A robot's wrist swings in a fork. A drive in one beam holds and locates it. This part supports it in the other beam, and a drive shaft passes through its middle.

Distances along the bend axis from the wrist's centre, in mm:
- The beam has a seat at 74 with a 72 bore that opens inward at 64, and eight M4 threads on an 82 circle.
- The wrist brings a ball bearing with a 40 bore, from 55 to 62. It must be free to find its own place along the axis.
- An 8 shaft runs in two bearings, 22 across and 7 wide each, at 67 to 81. A 14 gear hub with its shim ends at 67, and an 11 spacer leads out to a pulley at 84.
- Radial load from the wrist: up to 2 kN.
- 200 a year.

Three fits have to share one axis: the beam's bore, the wrist's bearing and the shaft's bearings. All are round, so the part is turned from steel C45.

- The journal is 39.99 mm, a sliding fit in the 40 mm bearing. The wrist can settle where its drive puts it.
- The 71.98 mm pilot fills the beam's bore from 64 to 74 mm.
- A flange 92 mm across and 9 mm thick takes the eight screws. It ends at 83 mm, 1 mm short of the pulley.
- The inner bore grips the shaft's bearings by 0.01 mm. A lip with an 18 mm hole stops them at 81 mm and lets the spacer through.

The bearing sits only 5.5 mm from the pilot, so 2 kN makes 11 N m, or about 2 MPa in the hollow journal. Fits set the sizes here, not strength.

The model, in CadQuery:

```python
"""Trunnion."""

import cadquery as cq

LEAD_IN = 0.5
SMALL_RING_PRESS = 0.01
J5_OD, J5_BODY, J5_PCD, J5_COUNT = 92, 72, 82, 8
FORK_GAP = (57, 64)
FORK_SEAT = 74
WRIST_PULLEY_Y = 84
EAR_Y = 62
TRUNNION_END = WRIST_PULLEY_Y - 1
JOURNAL_D = 39.99  # the support bearing floats on it: the J5 reducer alone sets the wrist's place

c = LEAD_IN
start = EAR_Y - 7
journal_r = JOURNAL_D / 2
body_r = J5_BODY / 2 - 0.01
flange_r = J5_OD / 2
ring_r = 11 - SMALL_RING_PRESS / 2

# Half section (radius, height) with a chamfer on each outside corner
profile = [
    (15, start + c), (15 + c, start),
    (journal_r - c, start), (journal_r, start + c),
    (journal_r, FORK_GAP[1]),
    (body_r - c, FORK_GAP[1]), (body_r, FORK_GAP[1] + c),
    (body_r, FORK_SEAT),
    (flange_r - c, FORK_SEAT), (flange_r, FORK_SEAT + c),
    (flange_r, TRUNNION_END - c), (flange_r - c, TRUNNION_END),
    (9 + c, TRUNNION_END), (9, TRUNNION_END - c),
    (9, TRUNNION_END - 2 + c), (9 + c, TRUNNION_END - 2),
    (ring_r, TRUNNION_END - 2),
    (ring_r, EAR_Y + c), (ring_r + c, EAR_Y),
    (15, EAR_Y),
]

piece = cq.Workplane("XZ").polyline(profile).close().revolve(360, (0, 0, 0), (0, 1, 0))

# screws
screws = (
    cq.Workplane("XY", origin=(0, 0, FORK_SEAT))
    .polarArray(J5_PCD / 2, 180 / J5_COUNT, 360, J5_COUNT)
    .circle(4.5 / 2)
    .extrude(TRUNNION_END - FORK_SEAT)
)

result = piece.cut(screws)
```
